Design the piston for a lift cylinder that pushes only upwards. 300 are needed a year.

- Bore: 50.8 mm honed steel. Pressure from below is at most 140 bar.
- Rod: 31.75 diameter, with a flat shoulder and an M16 × 1.5 end that enters 20 mm. It is screwed in with thread lock.
- Seal: U-cup, 50.8 × 40.8 × 6.5. Guide: split ring, 47.8 inside, 50.74 outside, 9.7 wide.
- The flat stops at the two ends of the bore are 540 mm apart, and the stroke is 500.
- The steel must not touch the bore. Hydraulic oil below, air above.

Stops 540 apart and a 500 stroke leave 40 mm, so that is the piston's height. It is turned from C45 bar to 50.4, which leaves 0.2 all round; the guide ring stands 0.17 proud and keeps the steel off the bore.

The seal sits low, next to the oil, in a groove 8 wide with a 40.8 root. The guide's groove is 10 wide, above the seal.

At 140 bar the oil pushes with 28.4 kN. The rod's shoulder takes this on the ring between 31.75 and 16 diameter: 28,400 / 591 = 48 MPa. The thread only holds the parts together. It is 23 deep for the rod's 20, so the shoulder seats first. The drill stops inside the piston, so no oil can leak up the thread. Chamfers on both ends help it into the barrel.

The model, in CadQuery:

```python
"""Piston."""

import cadquery as cq

FINE_PITCH = 1.5
BORE = 50.8
ROD_THREAD = 16
PISTON_THREAD = (23, 4)
PISTON_H, SEAL_Z, SEAL_D, GUIDE_Z, GUIDE_D = 40, (6, 14), 40.8, (22, 32), 47.8


def turned(*profile):
    """Revolves (diameter, z) points about z."""
    points = [(p[0] / 2, p[1]) for p in profile]
    return cq.Workplane("XZ").polyline(points).close().revolve(360, (0, 0), (0, 1))


def groove(d, root, z, width):
    """The four profile points of a square groove."""
    return (d, z), (root, z), (root, z + width), (d, z + width)


def blind_hole(d, depth, drill, past):
    """A hole down -z from the origin; the drill goes past the finished depth and leaves its point."""
    floor = depth + past
    return turned((0, 0), (d, 0), (d, -depth), (drill, -depth), (drill, -floor), (0, -floor - 0.3 * drill))


d = BORE - 0.4
part = turned((0, 0), (d - 2, 0), (d, 1), *groove(d, SEAL_D, SEAL_Z[0], SEAL_Z[1] - SEAL_Z[0]),
              *groove(d, GUIDE_D, GUIDE_Z[0], GUIDE_Z[1] - GUIDE_Z[0]),
              (d, PISTON_H - 1), (d - 2, PISTON_H), (0, PISTON_H))
thread = blind_hole(ROD_THREAD, PISTON_THREAD[0], ROD_THREAD - FINE_PITCH, PISTON_THREAD[1])

result = part.cut(thread.translate((0, 0, PISTON_H)))
```
